- Keeps a soft filter cloth from being sucked flat against a motor housing, so that water can pass through all of the cloth.
- Datum: centre of the plane of four frame posts, facing down. The posts stand at x = ±68, y = ±153 mm and have 3.3 mm holes.
- Motor housing above: 119 × 318 mm at its flange, which lies 24 to 28 mm above the plane. Ribs under its lid come down to 11.5 mm above the plane; they are 9 mm deep and run across it every 27 mm, with one along its middle.
- Cloth below: 4 mm under the plane.
- Cloth beside the housing: two upright walls, from |x| = 68 mm, over |y| < 145 mm.
- Flow: 16 m³/h, up through the cloth and past the housing.
- Chlorinated water, 6 to 35 °C.
- One per machine, 20,000 a year.

The cloth must be held off in two places: under the housing and along its sides. One moulding does both.

The base is a flat lattice, 129 × 316 mm and 2.5 mm thick, with 95 openings of 20.5 × 11.5 mm between 3.5 mm bars. They give 22,100 mm² of free area, so 16 m³/h passes at only 0.2 m/s. At rest it leaves 1.5 mm to the cloth below and 11.5 mm to the ribs above, where water can flow sideways. But it is limp between its screws, which are 306 mm apart: its lengthwise bars, 26.5 mm wide in all, resist an 11.5 mm bow with less than 7 N in bending (E = 1300 MPa), while a suction of 1 kPa on 129 × 290 mm of cloth presses with 37 N. Under a dirty cloth it can therefore bow up until the ribs stop it. They are 9 mm deep, so water still flows sideways between them.

Along each long edge stand 19 fingers, 34 mm high, which end above the housing's flange. They are 8.6 mm long at a pitch of 15 mm, so water passes between them while the cloth rests on their outer faces.

Four ears carry the screws to the posts. Polypropylene is light and stands chlorine, and the fingers draw straight out of the mould. The 95 openings have 1° of draft and widen toward the fingers, so their cores draw out the same way; straight walls would grip the cores as the lattice shrinks.

CAD program (CadQuery, mm):

```python
"""Motor guard."""

import cadquery as cq

DRAFT = 1  # degrees, in the lattice's openings
SLIM = 0.55  # degrees, on ribs, bores and long walls
CLEAR_L = 4.6
FRAME_PARTING = 66
BOX_Z = 90
POSTS = [(x, y) for x in (68, -68) for y in (153, -153)]
GUARD_X, GUARD_Y, GUARD_T = 64.5, 158, 2.5


def make_guard():
    """A lattice that keeps the filter cloth from sealing itself against the motor housing. z points up, and the posts' plane is z = 66."""
    under = FRAME_PARTING - GUARD_T
    outline = cq.Sketch().rect(2 * GUARD_X, 2 * GUARD_Y).vertices().fillet(4)
    plate = (
        cq.Workplane("XY", origin=(0, 0, under))
        .placeSketch(outline)
        .extrude(GUARD_T, taper=SLIM)
        .pushPoints(POSTS)
        .circle(13 / 2)
        .extrude(GUARD_T, taper=SLIM)
        .pushPoints(POSTS)
        .circle((CLEAR_L + 0.4) / 2)
        .cutBlind(GUARD_T)
    )
    lattice = (  # the openings' cores draw out upward, like the fingers
        cq.Workplane(cq.Plane((0, 0, FRAME_PARTING), (1, 0, 0), (0, 0, -1)))
        .rarray(24, 15, 5, 19)
        .rect(20.5, 11.5)
        .extrude(GUARD_T, taper=DRAFT)
    )
    root = FRAME_PARTING - 0.5
    fingers = (
        cq.Workplane("XY", origin=(0, 0, root))
        .rarray(2 * GUARD_X - 3.4, 15, 2, 19)
        .slot2D(6 + 2.6, 2.6, 90)
        .extrude(BOX_Z + 10 - root, taper=SLIM)
    )
    return plate.cut(lattice).union(fingers)


result = make_guard()
```
